Users level the glass of a printer's bed by hand, at four corners. At each corner an M5 screw hangs down through a 5.2 mm hole in a 5 mm plate of bare aluminium and ends 12 mm below it. A spring above the plate pulls the screw upward with about 74 N. Your part goes on the screw from below, bears against the plate and is turned by fingers to raise or lower the corner.

The screw itself cannot turn. The nearest wall, a skirt 21 mm deep, stands 50 mm from the screw's axis. The bed above runs at up to 90 °C. The part must turn easily under the full spring force and must not scrape the user's knuckles on the plate. 1,600 a year.

Fingers have to turn a nut that is pressed on a plate with 74 N. Greased, the steel screw rubs in the aluminium thread at about 0.2, and the hub on the aluminium plate at about 0.3. Thread and face friction then come to roughly 48 + 94 = 140 N mm, so a 22 mm rim needs about 13 N. Dry, aluminium rubs on aluminium at about 1 and galls: the hub's face alone would take some 310 N mm, or 28 N at the rim. The thread and the hub's face must therefore be greased when the knob is fitted.

The knob is turned from aluminium bar, with a rim 8 mm high. A 12 mm hub holds that rim 6 mm below the plate, which gives the fingertips room. The small hub also keeps the rubbing radius, and with it the friction, low.

The M5 thread runs through all 14 mm. The screw reaches 12 mm into it, so its end stays inside the knob until the corner is lowered by more than 2 mm, and there is thread to spare for adjustment. One turn moves the corner 0.8 mm. The edges of rim and hub are chamfered by 0.5 mm.

The part in OpenSCAD (millimetres):

```openscad
// Levelling knob, upright: z = 0 is the rim's lower face, and the hub's face at z = 14 bears on the plate.

$fn = 96;

eps = 0.01;
height = 14;
thread_d = 5;

// A solid of revolution about z from [radius, z] points.
module turned(profile) {
    rotate_extrude() polygon(profile);
}

difference() {
    turned([
        [0, 0], [10.5, 0], [11, 0.5], [11, 7.5], [10.5, 8],
        [6, 8], [6, 13.5], [5.5, height], [0, height]
    ]);
    translate([0, 0, -eps])
        cylinder(d = thread_d, h = height + 2 * eps);
}
```
